This gear takes the drive of a small toy motor round a right angle and hands it to the next wheel. Datum: its own axis, with z = 0 level with the motor's axis.

- Driven by an acetal pinion: 10 teeth, module 0.5, tip radius 3.08 mm, lying between 6.0 and 11.0 mm from this axis. Ratio 3 to 1.
- The motor's shaft ends 4.6 mm from this axis.
- Drives an acetal wheel of 36 teeth, module 0.5, 12 mm away, z -2 to 1, also at 3 to 1.
- Turns on a fixed 2 mm steel pin between bosses at z -2.95 and 5.3.
- 3,125 rpm; at stall 0.0065 N·m.
- The pinion pushes it toward +z.
- Greased, indoors. Yearly need: 20,000.

Both meshes must share one short pin, so crown teeth and pinion are moulded together. Nylon is chosen because both partners are acetal, and unlike plastics wear less on each other.

The 30 crown teeth stand on a 1.5 mm disc, at radii from 7.4 to 8.6 mm, well inside the length of the motor's pinion. They are 1 mm high and taper from 1.08 to 0.34 mm, which gives flanks of about 20 degrees to suit the pinion's pressure angle. The 12-tooth pinion runs from z -2.6 to the disc and covers the whole face of the next wheel. Its tip radius of 3.58 mm passes the end of the motor's shaft by 1 mm.

Because the load pushes the gear toward +z, its hub ends only 0.05 mm from that boss, and the crown cannot back out of mesh. All teeth face one way, so one half of the mould forms them all. The bore is 2.2 mm.

The model, in CadQuery:

```python
"""Crown gear. Crown teeth and a pinion on one side of a disc; z = 0 is level with the motor's axis."""

from math import acos, cos, degrees, pi, radians, sin, tan
import cadquery as cq

DRAFT = 1
MODULE, PRESSURE, SHIFT, ADDENDUM, THINNING = 0.5, 20, 0.25, 0.9, 0.06
CROWN_TEETH = 30
PINION_TEETH = 12
GEAR_BORE = 2.2
GEAR_HUB, GEAR_HUB_HIGH = 4.2, 0.5
CROWN_ROOT, CROWN_TIP, CROWN_DISC = 3.25, 2.25, 1.5  # root and tip from the motor's axis, and the disc's thickness
CROWN_INNER, CROWN_OUTER, CROWN_TOOTH = 7.4, 8.6, (1.08, 0.34)
CROWN_END = -2.6


def polar(radius, angle, centre=(0, 0)):
    return centre[0] + radius * cos(radians(angle)), centre[1] + radius * sin(radians(angle))


def lean(height, angle=DRAFT):
    return height * tan(radians(angle))


def tube(diameter, height, draft=DRAFT):
    """A drafted boss that stands on z = 0 and has that diameter at its tip."""
    return cq.Workplane("XY").circle(diameter / 2 + lean(height, draft)).extrude(height, taper=draft)


def ring(tooth, teeth):
    """Copies of a tooth, evenly spaced around the z axis."""
    return cq.Workplane("XY").polarArray(0, 0, 360, teeth).eachpoint(lambda loc: tooth.val().moved(loc))


def spur(teeth, shift, height, addendum=ADDENDUM):
    """An involute gear that stands on z = 0, with a tooth on +x."""
    pitch, angle = MODULE * teeth / 2, radians(PRESSURE)
    base, tip, root = pitch * cos(angle), pitch + MODULE * (addendum + shift), pitch - MODULE * (1.25 - shift)
    thickness = MODULE * (pi / 2 + 2 * shift * tan(angle)) - THINNING

    def flank(r, side):
        at = acos(min(base / r, 1))
        return polar(r, side * degrees(thickness / 2 / pitch + tan(angle) - angle - tan(at) + at))

    start, foot = max(base, root - 0.05), root - 0.2
    middle = (start + tip) / 2
    tooth = (
        cq.Workplane("XY")
        .moveTo(*flank(start, 1))
        .threePointArc(flank(middle, 1), flank(tip, 1))
        .lineTo(*flank(tip, -1))
        .threePointArc(flank(middle, -1), flank(start, -1))
        .lineTo(*flank(foot, -1))
        .lineTo(*flank(foot, 1))
        .close()
        .extrude(height)
    )
    return cq.Workplane("XY").circle(root).extrude(height).union(ring(tooth, teeth))


disc = tube(2 * CROWN_OUTER + 0.4, CROWN_DISC).union(tube(GEAR_HUB, CROWN_DISC + GEAR_HUB_HIGH))
pinion = spur(PINION_TEETH, SHIFT, CROWN_ROOT - CROWN_END)

foot, land = CROWN_TOOTH
tooth = (
    cq.Workplane("YZ")
    .workplane(offset=CROWN_INNER)
    .polyline([(-foot / 2, CROWN_ROOT), (-land / 2, CROWN_TIP), (land / 2, CROWN_TIP), (foot / 2, CROWN_ROOT)])
    .close()
    .extrude(CROWN_OUTER - CROWN_INNER)
)

result = (
    disc.translate((0, 0, CROWN_ROOT))
    .union(pinion.translate((0, 0, CROWN_END)))
    .union(ring(tooth, CROWN_TEETH))
    .faces(">Z")
    .workplane(origin=(0, 0, 0))
    .hole(GEAR_BORE)
)
```
